When a door is raised by hand, this gear drives a pinion at 90 degrees: 18 teeth, module 2, 20 degrees pressure angle, 12 mm face. The gear must turn it two for one. The datum is the point where the axes cross. The pinion stands still and slides 9.7 mm along its own axis into mesh, wherever the teeth happen to be. Parts round the pinion's axis fill 11 mm from the datum. The gear sits on a 15.85 mm shaft that already holds a 5 mm cross pin, 28 mm long and 37 mm from the datum, when it is pushed through the gear. The shaft brings up to 6 N m, by hand only, and the teeth push the gear away from the datum with about 65 N. It is greased, in a dusty housing. 2,000 a year are needed.

Two for one against 18 teeth means 36, on a 72 mm pitch diameter. The load is small and only by hand: 6 N m at the teeth's mean radius of 30.6 mm is 196 N. At 2,000 a year that suits pressed and sintered steel, which forms the teeth without cutting.

The teeth are pointed, so a sliding pinion finds a gap instead of landing on a flat, and their gaps narrow to the root so that the gear leaves the die. The flat front face is 14.5 mm from the datum and the teeth's inner ends 11.5 mm, clear of the parts round the pinion's axis.

As the pin is already in the shaft, the hub has an open slot across its end instead of a hole. The thrust seats the slot's floor on the pin, and its sides take the torque, about 270 N each. The slot widens by 6 degrees a side for the punch. An M5 set screw, drilled and tapped afterwards because it lies across the pressing direction, keeps the gear on the pin.

The model, in FreeCAD:

```python
"""Bevel gear."""

import math
import FreeCAD as App
import Part
from FreeCAD import Vector

MODULE = 2
PRESSURE_ANGLE = 20
BACKLASH = 0.2
PINION_TEETH, GEAR_TEETH, BEVEL_FACE = 18, 36, 12
BEVEL_ROOT, BEVEL_EAVES, BEVEL_TIP = -2.2, 1.3, 1.8  # from the pitch cone
GEAR_RIM = 74
GEAR_FRONT, GEAR_BACK, GEAR_HUB, GEAR_END, GEAR_BORE = 14.5, 25, 32, 40, 15.95
GEAR_PIN = 5
GEAR_PIN_X = 37
GEAR_SLOT, GEAR_SLOT_DRAFT, GEAR_SLOT_R = 4.8, 6, 1  # across the hub's end, by its floor: the pin lies in it and takes torque and thrust
GEAR_SET, GEAR_SET_X = 5, 32.5  # a set screw keeps the gear on the pin


def half_tooth(radius, pitch_r, thickness, pressure):
    """Half the angle that an involute tooth spans at a radius."""
    at = math.acos(min(1, pitch_r * math.cos(pressure) / radius))
    return thickness / 2 / pitch_r + math.tan(pressure) - pressure - math.tan(at) + at


def bevel_teeth(teeth, mate, front, back, rim):
    """A straight bevel gear with its apex at the origin and its body along +z; a gap faces +x."""
    cone, pressure = math.atan2(teeth, mate), math.radians(PRESSURE_ANGLE)
    along = Vector(math.sin(cone), 0, math.cos(cone))
    out = Vector(math.cos(cone), 0, -math.sin(cone))
    length, r = MODULE * math.hypot(teeth, mate) / 2, MODULE * teeth / 2 / math.cos(cone)
    heel = along * length + out * BEVEL_TIP
    toe = heel * (1 - BEVEL_FACE / length)
    tooth = [(r + up, half_tooth(r + up, r, math.pi * MODULE / 2 - BACKLASH, pressure)) for up in (BEVEL_ROOT, 0, BEVEL_EAVES)]
    tooth += [(r + BEVEL_TIP + up, 0.05 / r) for up in (0.1, 1)]
    flank = []
    for radius, half in tooth:
        angle = math.pi * MODULE / 2 / r - half
        flank.append((radius * math.cos(angle) - r, radius * math.sin(angle)))
    flank[0] = (flank[0][0], flank[0][1] - 0.25)  # the gap narrows to its root, so that it leaves the die

    sections = []
    for size in (0.6, 1.3):
        one, other = (
            [(along * length + out * x + Vector(0, side * y, 0)) * size for x, y in flank]
            for side in (1, -1)
        )
        edges = [Part.Arc(one[0], one[1], one[2]).toShape()]
        edges += Part.makePolygon(one[2:] + other[:1:-1]).Edges
        edges.append(Part.Arc(other[2], other[1], other[0]).toShape())
        edges.append(Part.LineSegment(other[0], one[0]).toShape())
        sections.append(Part.Wire(edges))
    gap = Part.makeLoft(sections, True, True)
    gaps = [gap.rotated(Vector(0, 0, 0), Vector(0, 0, 1), 360 * i / teeth) for i in range(teeth)]

    profile = Part.makePolygon([
        Vector(0, 0, front),
        Vector(toe.x - 1.2, 0, front),
        Vector(toe.x, 0, toe.z),
        Vector(0.96 * heel.x, 0, 0.96 * heel.z),
        Vector(rim / 2, 0, back),  # the back cone has draft
        Vector(0, 0, back),
        Vector(0, 0, front),
    ])
    blank = Part.Face(profile).revolve(Vector(0, 0, 0), Vector(0, 0, 1), 360)
    return blank.cut(gaps)


def gear_slot():
    floor = GEAR_PIN_X - GEAR_PIN / 2
    mouth = GEAR_SLOT / 2 + (GEAR_END - floor) * math.tan(math.radians(GEAR_SLOT_DRAFT))
    profile = Part.makePolygon([
        Vector(-GEAR_HUB, -GEAR_SLOT / 2, floor),
        Vector(-GEAR_HUB, GEAR_SLOT / 2, floor),
        Vector(-GEAR_HUB, mouth, GEAR_END),
        Vector(-GEAR_HUB, -mouth, GEAR_END),
        Vector(-GEAR_HUB, -GEAR_SLOT / 2, floor),
    ])
    slot = Part.Face(profile).extrude(Vector(2 * GEAR_HUB, 0, 0))
    edges = [e for e in slot.Edges if e.BoundBox.XLength > GEAR_HUB and e.BoundBox.ZMax < floor + 0.1]
    return slot.makeFillet(GEAR_SLOT_R, edges)


hub = Part.makeCylinder(GEAR_HUB / 2, GEAR_END - GEAR_BACK, Vector(0, 0, GEAR_BACK))
bore = Part.makeCylinder(GEAR_BORE / 2, GEAR_END)
set_screw = Part.makeCylinder(GEAR_SET / 2, GEAR_HUB, Vector(0, 0, GEAR_SET_X), Vector(0, 1, 0))

result = (
    bevel_teeth(GEAR_TEETH, PINION_TEETH, GEAR_FRONT, GEAR_BACK, GEAR_RIM)
    .fuse(hub)
    .cut(bore)
    .cut(gear_slot())
    .cut(set_screw)
)
Part.show(result)
```
